This wall is the left side of a column of three drive carriers. Measure x from its outer face towards the bay, y from its front edge, z from mid-height.

- Floor and roof: z ±43. Floor pegs, 3 mm across: x 6.4, y 30 and 130.
- Carriers run on levels at z −42.2, −13.8 and +14.6, and stop at y 18.6 against the front of the level above. Each weighs under 1 kg.
- Carrier levers hook round a bar at y 0 to 3.5 and need it open behind to y 12.5, within 4.5 mm of z ±14.2 and ±42.6. Two levers can share a place: 25 N.
- A circuit board's face is at y 177, with M3 screws at x 6.4, z ±28.4. Elsewhere the wall ends at y 173, where light pipes reach behind it.

We need 16,000 a year. The right-hand wall, on pegs at y 50 and 150, should share the tool.

The wall has to guide, stop and latch three carriers, and separate rails would add pieces. I make it all from one 0.8 mm galvanised sheet in a progressive die, which 16,000 a year and the shared right-hand wall justify.

Two guides, 146 mm long, are cut on three sides and turned out to stand 6 mm into the bay. The floor flange, 10.6 mm wide, is the lowest guide. The front ends of the guides and of the roof flange, at y 18.6, are the carriers' stops.

Two square openings of 9 mm, and a notch at top and bottom, leave a 3.5 mm bar at the front edge for the levers. Taken as a simple beam across an opening, it sees 25 x 9 / 4 = 56 Nmm on 0.8 x 3.5² / 6 = 1.63 mm³, or 34 MPa.

The outline is symmetrical about mid-height, so the wall also works turned over. The peg holes differ: y 30 and 130 in one flange, 50 and 150 in the other, so each hand finds its own pegs. Only the right-hand wall gets three small tabs that stop a carrier put in upside down; their punches in the die are switched off for left walls, where the tabs would stop a carrier that is the right way up. Two tabs at the rear carry tapped collars for the board.

CAD program (FreeCAD, mm):

```python
"""Cage wall. The left wall of a column, about its mid-height. Turned over, it is the right one, which also has three small tabs, not drawn here, that stop a carrier put in upside down."""

import FreeCAD as App
import Part
from FreeCAD import Vector

THIN = 0.8  # sheet thickness
COLLAR = 1
ROW = 28.4
CAGE_DEPTH, CAGE_FLANGE, FLANGE_END = 173, 10.6, 165
GUIDE_LONG, GUIDE_REACH = 146, 6.4
WALL_PEGS = {-1: (30, 130), 1: (50, 150)}  # pegs of the floor that place the left and the right walls
CAM_BAR, CAM_SLOT = 3.5, (9, 9)  # the bar that the lever's teeth straddle, and the slot behind it
BACKPLANE_Y, TAB_HOLE = 177, 6.4
PAN_T = 0.6
FRAME_BACK = 18


def block(x, y, z):
    """A box between pairs of coordinates."""
    return Part.makeBox(
        abs(x[1] - x[0]), abs(y[1] - y[0]), abs(z[1] - z[0]), Vector(min(x), min(y), min(z))
    )


def fillet(solid, radius, chosen):
    """Round the edges whose midpoints are chosen."""
    return solid.makeFillet(radius, [e for e in solid.Edges if chosen(e.CenterOfMass)])


def side_bend(p):
    """Midpoints of the edges between the wall and its side flanges."""
    return p.x < 2 * THIN and abs(p.z) > ROW


def rear_bend(p):
    """Midpoint of the edge between the wall and a rear tab."""
    return p.x < 2 * THIN and p.y > BACKPLANE_Y - 2 * THIN


CAGE_M3 = [(TAB_HOLE, s * ROW) for s in (-1, 1)]
PEG = (3, 0.5)

mid, edge = THIN / 2, 1.5 * ROW
guide_start = FRAME_BACK + PAN_T

wall = block((0, THIN), (0, CAGE_DEPTH), (-edge + 2 * THIN, edge - 2 * THIN))

# Side flanges, bent with an inner radius of one sheet thickness
span = (guide_start, FLANGE_END)
outside = fillet(block((0, CAGE_FLANGE), span, (-edge - mid, edge + mid)), 2 * THIN, side_bend)
inside = fillet(block((THIN, CAGE_FLANGE), span, (-edge + mid, edge - mid)), THIN, side_bend)
wall = wall.fuse(outside.cut(inside))

# Rear tabs
for z in (-ROW, ROW):
    span = (z - 5, z + 5)
    outside = fillet(block((0, CAGE_FLANGE), (FLANGE_END, BACKPLANE_Y), span), 2 * THIN, rear_bend)
    inside = fillet(block((THIN, CAGE_FLANGE), (FLANGE_END, BACKPLANE_Y - THIN), span), THIN, rear_bend)
    wall = wall.fuse(outside.cut(inside))
wall = wall.removeSplitter()

# Cam slots
for i in (-1.5, -0.5, 0.5, 1.5):
    z = i * ROW
    wall = wall.cut(
        block((0, THIN), (CAM_BAR, CAM_BAR + CAM_SLOT[0]), (z - CAM_SLOT[1] / 2, z + CAM_SLOT[1] / 2))
    )

# Peg holes in the flanges
for s in (-1, 1):
    for y in WALL_PEGS[s]:
        wall = wall.cut(Part.makeCylinder((PEG[0] + 0.1) / 2, 6, Vector(TAB_HOLE, y, s * edge - 3)))

# Guides: tabs that are cut on three sides and turned up
span = (guide_start, guide_start + GUIDE_LONG)
for s in (-1, 1):
    bend = s * ROW / 2
    wall = wall.cut(block((0, THIN), span, (bend, bend + s * GUIDE_REACH)))
    wall = wall.fuse(block((0, mid + GUIDE_REACH), span, (bend - mid, bend + mid)))

# Extruded and tapped holes
rear = BACKPLANE_Y - THIN
for x, z in CAGE_M3:
    wall = wall.fuse(Part.makeCylinder((3 + THIN) / 2, COLLAR, Vector(x, rear - COLLAR, z), Vector(0, 1, 0)))
    wall = wall.cut(Part.makeCylinder(3 / 2, 6, Vector(x, rear - 3, z), Vector(0, 1, 0)))

result = wall.removeSplitter()
Part.show(result)
```
